Opening and closing a surgical gripper's jaws takes a small screw in the tool's housing. Its nut pulls a rod with 75 N, 100 at peak. The jaws must stay put when the motor stops.

From the screw's front end: ball bearings 684 (4 × 9 × 4 mm) occupy 0 to 4 and 70 to 74 mm. A plate with a 6.5 mm hole stands at 35 to 39. The bronze nut, 7 mm long and guided against turning, is centred at 54.5. The jaws use 1.6 mm of travel; allow 8 mm either way for setting the rod. The drive tube starts at 75 mm, with a 3.5 mm bore, 9 deep, and is pressed on.

Without power, staff turn the screw from the front with a small screwdriver. The tool is steam-sterilised. Two per system, 80 a year.

Holding without a brake sets the thread: M6 with 1 mm lead climbs at 3.4°, less than friction needs to let go. It is cut from 39 to 67 mm, which covers the nut and its setting range.

Steam calls for stainless, here 304. The screw is 82 mm long and thin, so it is turned from each end with centre holes for support.

The journals are 3.97 mm, bonded in the 4 mm bearings. Next to them the screw is 4.6 mm thick, so a small shoulder takes the pull. The bearing ring's corner is broken by up to 0.2 mm, which leaves a contact from 4.4 to 4.6 mm: 100 N on 1.4 mm² is 71 MPa, about a third of 304's yield strength. The same 4.6 mm necks give the threading tool its run-out. From 9 to 35 mm the shaft is a plain 6 mm, which still passes the plate's 6.5 mm hole.

At the back a 3.53 mm spigot, 7 mm long, presses into the drive tube. The front end has a slot 1 mm wide and 1.5 deep for the screwdriver.

The part in build123d (millimetres):

```python
"""Grip screw. Its front end lies on z = 56, and z runs back. Both 6 mm lengths are drawn plain; only the rear one is threaded."""

import math
from build123d import *

FRONT_PLATE_Z = 56
BEARING_PLATE_Z = 126
SLIDER_Z = (75.5, 110.5)
SLIDER_L = 7
SLIDER_TRAVEL = 12
CUT = Mode.SUBTRACT
X, Y, Z = Vector(1, 0, 0), Vector(0, 1, 0), Vector(0, 0, 1)


def tan(angle):
    return math.tan(math.radians(angle))


def outline(plane, points):
    """A sketch of corners (u, v) or (u, v, radius)."""
    with BuildSketch(plane) as sketch:
        corners = [p[:2] for p in points]
        Polygon(*(corners if sum(a[0] * b[1] - a[1] * b[0] for a, b in zip(corners, corners[1:] + corners[:1])) > 0 else corners[::-1]), align=None)
        for u, v, *r in points:
            if r and r[0] > 0:
                fillet(sketch.vertices().sort_by_distance((u, v, 0))[0], r[0])
    return sketch.sketch


def turned(*points, mode=Mode.ADD):
    """Revolves a profile of (radius, z) about z."""
    revolve(outline(Plane.XZ, points), Axis.Z, mode=mode)


def prism(axis, low, high, points, mode=Mode.ADD):
    """Extrudes a profile along "x" (y, z), "y" (x, z) or "z" (x, y)."""
    plane, way = {"x": (Plane.YZ.offset(low), X), "y": (Plane.XZ.offset(-low), Y), "z": (Plane.XY.offset(low), Z)}[axis]
    extrude(outline(plane, points), high - low, dir=way, mode=mode)


def oblong(u0, u1, v0, v1, r=0):
    return [(u0, v0, r), (u1, v0, r), (u1, v1, r), (u0, v1, r)]


def block(x0, x1, y0, y1, z0, z1, r=0, mode=Mode.ADD):
    prism("z", z0, z1, oblong(x0, x1, y0, y1, r), mode)


PLATE_T = 4
CENTRE_HOLE = 1.6
SCREW_END = BEARING_PLATE_Z + 12
SHAFT_FRONT = BEARING_PLATE_Z + PLATE_T + 1
SPIGOT = 3.53
JOURNAL = 3.97
KEY_SLOT = (1, 1.5)
RUN_OUT = 3  # of the threads, at the screw's shoulders
THREAD_SPANS = [(z - SLIDER_TRAVEL - SLIDER_L / 2 + a, z + SLIDER_TRAVEL + SLIDER_L / 2 - b) for z, a, b in zip(SLIDER_Z, (RUN_OUT, 0), (0, RUN_OUT))]
spans = [(THREAD_SPANS[0][0] + 2, THREAD_SPANS[0][1]), THREAD_SPANS[1]]

front, back = FRONT_PLATE_Z + PLATE_T, BEARING_PLATE_Z
with BuildPart() as screw:
    turned((0, FRONT_PLATE_Z + CENTRE_HOLE), (CENTRE_HOLE * tan(30), FRONT_PLATE_Z), (1.8, FRONT_PLATE_Z), (JOURNAL / 2, FRONT_PLATE_Z + 0.2), (JOURNAL / 2, front), (2.3, front), *[p for a, b in spans for p in ((2.3, a), (3, a), (3, b), (2.3, b))],
           (2.3, back), (JOURNAL / 2, back), (JOURNAL / 2, SHAFT_FRONT), (SPIGOT / 2, SHAFT_FRONT), (SPIGOT / 2, SCREW_END - 0.2), (SPIGOT / 2 - 0.2, SCREW_END),
           (CENTRE_HOLE * tan(30), SCREW_END), (0, SCREW_END - CENTRE_HOLE))
    block(-3, 3, -KEY_SLOT[0] / 2, KEY_SLOT[0] / 2, FRONT_PLATE_Z, FRONT_PLATE_Z + KEY_SLOT[1], mode=CUT)

result = screw.part
```
